This piece closes the rear of a small servo motor, holds the rotor's rear bearing in line with the front one, and carries a brake pin's bush and a circuit board. 600 a year, in a sealed, dry joint.

Datum: the motor carrier's end face and axis.
- Carrier: 62 mm outside, bore 50.04 mm, M3 threads on a 56 mm circle at 30°, 120°, 210° and 300°.
- Bearing: 27 mm outside, 4 wide, from 0.4 to 4.4 mm above the datum. A shim of 0.4 to 0.8 mm lies over its outer ring and needs a stop.
- A 22.2 mm sleeve turns through the middle.
- Brake bush: 11 mm, pressed in 24 mm from the axis at 180°. Its flange sits 6 mm above the datum, and it reaches 8 mm down; the carrier's wall is cut away there.
- Board posts: M3 studs, 5 mm long, 27 mm out at 60°, 150° and 270°, also at 6 mm.
- Motor leads rise 20.75 mm out at 0° and need a 15 mm wide way.

The shaft runs at 3,000 rpm. The brake loads its pin with 0.5 N m about the axis.

Alignment decides this piece; the loads are small. The brake puts 0.5 N m / 24 mm = 21 N on the bush, so 6061 will do.

The disc is 62 mm across and 6 mm thick, with a 2 mm spigot of 50.02 mm that enters the carrier with 0.02 mm of play. Spigot and bearing seat are turned in one chucking, so the chuck adds no error between them.

The seat is bored from the spigot's side and ends at a 1 mm lip, which stops the shim. The lip's 24.6 mm bore clears the turning sleeve by 1.2 mm.

The leads get a 15 mm notch, open to the rim, so that they can be laid in with their plug on. It leaves 1.7 mm of wall at the bearing seat. The bush's hole is reamed. The board's posts screw into through threads, 6 mm long at that radius.

CAD program (CadQuery, mm):

```python
"""Small end plate."""

import math
import cadquery as cq

SEAT = 0.01
CLOSE = 0.02
SLIP = 0.04
PILOT = 2                           # spigots of bearing, gear and end plate
PLATE = 6                           # motor end plate
BEARING_LIP = 1                     # end plate over the rear bearing
WINDING_ROOM = 0.5
BUSH = 11

pin_radius = 24
posts = 27                          # radius of the board's standoffs
ball = 27                           # rotor bearing's outside
motor = (50, 35)                    # outside, air gap diameter
trough = 47                         # in the carrier's floor, for the lower end winding: outside
can = 62                            # motor carrier's outside
plate_z = 71
deck_z = plate_z + PLATE

POST_ANGLES, PLATE_SCREW_ANGLES, PIN_ANGLE, LEAD_ANGLE = (60, 150, 270), (30, 120, 210, 300), 180, 0     # on the end plate
LEAD_NOTCH = 15                     # for the motor's leads and their plug


def polar(radius, angle):
    return (radius * math.cos(math.radians(angle)), radius * math.sin(math.radians(angle)))


def make_end_plate():
    """The carrier's end face lies at z = 71, and the spigot points down from it. The spigot (H7/h6) is turned in one chucking with the bearing's seat."""
    outside, lip = ball + SEAT, deck_z - BEARING_LIP
    pilot, low = (motor[0] + SLIP - CLOSE) / 2, plate_z - PILOT
    winding_radii = (motor[1] / 2 + 1, trough / 2 - WINDING_ROOM)
    lead_radius = sum(winding_radii) / 2

    plate = (
        cq.Workplane("XZ")
        .polyline([
            (outside / 2, low), (pilot, low), (pilot, plate_z), (can / 2, plate_z),
            (can / 2, deck_z), (outside / 2 - 1.2, deck_z), (outside / 2 - 1.2, lip), (outside / 2, lip),
        ])
        .close()
        .revolve(360, (0, 0, 0), (0, 1, 0))
        .faces("<Z").edges().chamfer(0.3)
        .faces(">Z").edges(cq.selectors.RadiusNthSelector(-1)).chamfer(0.4)
    )

    deck = cq.Workplane("XY", origin=(0, 0, deck_z))
    return (
        plate.copyWorkplane(deck)
        .pushPoints([polar(lead_radius + 25, LEAD_ANGLE)])
        .slot2D(46 + LEAD_NOTCH, LEAD_NOTCH, LEAD_ANGLE)
        .cutBlind(-(PLATE + PILOT))
        .copyWorkplane(deck)
        .pushPoints([polar((motor[0] + can) / 4, a) for a in PLATE_SCREW_ANGLES])
        .hole(3.4)
        .copyWorkplane(deck)
        .pushPoints([polar(posts, a) for a in POST_ANGLES])
        .hole(3)
        .copyWorkplane(deck)
        .pushPoints([polar(pin_radius, PIN_ANGLE)])
        .hole(BUSH)
    )


result = make_end_plate()
```
